This hub joins a spoked wheel to the robot's driven axle. Eight are needed a year.

Measure along the axle from the wheel's middle plane. On the drive side, the axle has a flange, 54 mm across, whose face meets you at 29.5 mm. It has six clearance holes for M5 screws on a 44 mm circle. From there a 21.97 mm shaft passes through you to a bearing that starts 38.5 mm out on the other side. That bearing's housing, 52 mm across, stands still and reaches in to 32.8 mm.

The wheel uses the same 32 spokes as the front wheels, 2 mm thick with bent, headed ends and laced three-cross. That fixes 16 holes a side on a 60 mm circle, in flanges centred 28 mm either side of the middle. Heads sit alternately inside and outside.

Peak drive torque is 35 N·m. The wheel carries up to about 450 N, with shocks from ridges. It runs outdoors in dust.

Everything here runs true to one axis, so the hub is turned from 6061-T6, bored and then drilled. Black anodising protects it.

The 22 mm bore guides the axle's shaft. Torque goes through the screwed face: 35 N·m on a 22 mm radius is 1,590 N, or 265 N a screw. Behind that face, a 54 mm boss makes the metal 12 mm deep, all of it threaded M5. A 3 mm flange alone would hold under four turns of thread.

The flanges are 68 mm across and 3 mm thick. Their 2.6 mm spoke holes are countersunk 0.5 mm on both faces, since heads and bends lie on either side. The boss and axle flange end at 27 mm radius, just inside the countersinks, which start at about 28 mm.

Between the flanges the barrel is 34 mm across, with a 6 mm wall. Peak torque stresses it to under 6 MPa. The far end stops at 31 mm, 1.8 mm short of the bearing's housing.

CAD program (FreeCAD, mm):

```python
"""Rear hub."""

import FreeCAD as App
import Part
from FreeCAD import Vector
from math import cos, radians, sin

X, Y, Z = Vector(1, 0, 0), Vector(0, 1, 0), Vector(0, 0, 1)
ORIGIN = Vector(0, 0, 0)
LEAD_IN = 0.5


def stepped(start, *steps, lead=LEAD_IN):
    """A turned contour as (diameter, z), from steps of (diameter, end). Its outer corners are chamfered; a negative lead is for a bore."""
    points = []
    for k, (d, end) in enumerate(steps):
        first, last = (not 0 <= j < len(steps) or (d - steps[j][0]) / lead > 2 for j in (k - 1, k + 1))
        points += [(d - 2 * lead, start), (d, start + abs(lead))] if first else [(d, start)]
        points += [(d, end - abs(lead)), (d - 2 * lead, end)] if last else [(d, end)]
        start = end
    return points


def polar(radius, angle, z=0):
    return Vector(radius * cos(radians(angle)), radius * sin(radians(angle)), z)


SPOKES = 32
SPOKE_D = 2
SPOKE_CIRCLE, SPOKE_HOLE = 60, 2.6
EYE_SINK = 0.5  # on both faces of a flange: the head seats in one, and the elbow starts in the other
EYE_MOUTH = SPOKE_HOLE + 2 * EYE_SINK
HUB_FLANGE_D = 68
HUB_FLANGE_IN = 26.5
HUB_FLANGE_OUT = 29.5
HUB_BARREL = 34

EYE_LEAN, EYE_SHIFT = 8, 0.2  # the inner countersinks lean past the other flange, and are set in to seat evenly
DISC_FACE = -HUB_FLANGE_OUT
DISC_D = 54
DISC_CIRCLE = 44
DISC_BOSS = 12
DISC_BOLTS = [polar(DISC_CIRCLE / 2, 30 + 60 * k, DISC_FACE) for k in range(6)]
DISC_BOLT_D = 5
REAR_HUB_END, HUB_SEAT = 31, 22
REAR_HUB = stepped(DISC_FACE, (HUB_FLANGE_D, -HUB_FLANGE_IN), (DISC_D, DISC_FACE + DISC_BOSS), (HUB_BARREL, HUB_FLANGE_IN), (HUB_FLANGE_D, HUB_FLANGE_OUT), (38, REAR_HUB_END))
REAR_HUB_BORE = stepped(DISC_FACE, (HUB_SEAT, REAR_HUB_END), lead=-LEAD_IN)


def turned(contour):
    """A round piece from the closed contour of half its section, as (diameter, z)."""
    points = [Vector(d / 2, 0, z) for d, z in contour]
    section = Part.Face(Part.makePolygon(points + points[:1]))
    return section.revolve(ORIGIN, Z, 360)


def countersunk(at, turn, d, depth, sink):
    """The cutter for a countersunk hole from a point on the XZ plane, turned about Y from +Z."""
    cutter = turned([(0, 0), (sink, 0), (d, (sink - d) / 2), (d, depth), (0, depth + 0.3 * d)])
    cutter.Placement = App.Placement(at, App.Rotation(Y, turn))
    return cutter


def around(cutter):
    """Copies of a cutter for all the spokes, on alternate flanges."""
    return [cutter.rotated(ORIGIN, X, 0 if k % 2 else 180).rotated(ORIGIN, Z, k * 360 / SPOKES) for k in range(SPOKES)]


outer_eye = countersunk(Vector(SPOKE_CIRCLE / 2, 0, HUB_FLANGE_OUT), 180, SPOKE_HOLE, 4, EYE_MOUTH)
inner_eye = countersunk(Vector(SPOKE_CIRCLE / 2 - EYE_SHIFT, 0, HUB_FLANGE_IN), -EYE_LEAN, SPOKE_D, 1, EYE_MOUTH)
bolt_holes = [Part.makeCylinder(DISC_BOLT_D / 2, DISC_BOSS + 1, p) for p in DISC_BOLTS]

piece = turned(REAR_HUB + REAR_HUB_BORE[::-1])
piece = piece.cut(around(outer_eye))
piece = piece.cut(around(inner_eye))
piece = piece.cut(bolt_holes)

result = piece
Part.show(result)
```
